A camera gimbal's pan arm hangs under its motor and must be shifted a few millimetres fore and aft for balance, then locked. This part joins the two. From the motor's flange face downward and its axis outward: the flange is 24 mm across, with three M2.5 threads at 8.5 mm radius, one of them pointing back along the arm, and cables pass down its 6 mm bore. The arm is a channel, 20 mm wide inside, with 3 mm walls and a floor at 17 mm. Slots 2.8 mm wide run along both walls, 8 mm down, centred 9.5 mm ahead of the axis and 4.5 mm behind. It carries 1.5 kg, 45 N in a 3 g jolt, and turns with up to 0.33 N·m. One per aircraft, 1,000 a year.

The channel needs something to slide on that can't skew, so I fill its width with a block 30 mm long and 19.9 mm wide.

Three screws go up through it into the flange. The block is 12 mm thick, which leaves 5 mm above the channel's floor for their heads. A 6 mm bore continues the cable way.

The arm is locked by two M2.5 screws from each side, through the slots into threads 5.5 mm deep. These sit 10 mm ahead of the axis and 4 mm behind it. The uneven spacing takes them past the three upright holes, and their depth ends short of the bore. The 45 N jolt is shared by four screws, and their spread resists the pan torque.

I mill it from aluminium 6061-T6, with 1.5 mm corners, and anodise it black.

CAD program (FreeCAD, mm):

```python
"""Pan slider. Hangs under the pan shaft, whose flange is z = 0; the arm slides on it for balance."""

import math
import FreeCAD as App
import Part
from FreeCAD import Vector

CLEAR = {2: 2.2, 2.5: 2.7, 3: 3.2}  # clearance holes by thread
PAN_Z = 280
RING_SCREWS = (30, 150, 270)
FLANGE_Z = -5
FLANGE_SCREW_R = 8.5
CABLE_BORE = 6
SLIDER_W = 20
SLIDER_H = 12
SLIDER_SCREWS = (-10, 4)
SLOT_Z = 267


def polar(r, angle):
    return r * math.cos(math.radians(angle)), r * math.sin(math.radians(angle))


def drill(at, along, d, depth):
    return Part.makeCylinder(d / 2, depth, Vector(*at), Vector(*along))


def flange_holes():
    return [polar(FLANGE_SCREW_R, a) for a in RING_SCREWS]


width = SLIDER_W - 0.1
slider = Part.makeBox(30, width, SLIDER_H, Vector(-15, -width / 2, -SLIDER_H))
corners = [e for e in slider.Edges if e.BoundBox.ZLength > SLIDER_H / 2]
slider = slider.makeFillet(1.5, corners)

holes = [drill((0, 0, 0), (0, 0, -1), CABLE_BORE, SLIDER_H)]
for x, y in flange_holes():
    holes.append(drill((-y, x, 0), (0, 0, -1), CLEAR[2.5], SLIDER_H))
for x in SLIDER_SCREWS:
    for way in (1, -1):
        holes.append(drill((x, way * SLIDER_W / 2, SLOT_Z - PAN_Z - FLANGE_Z), (0, -way, 0), 2.5, 5.5))

result = slider.cut(holes)
Part.show(result)
```
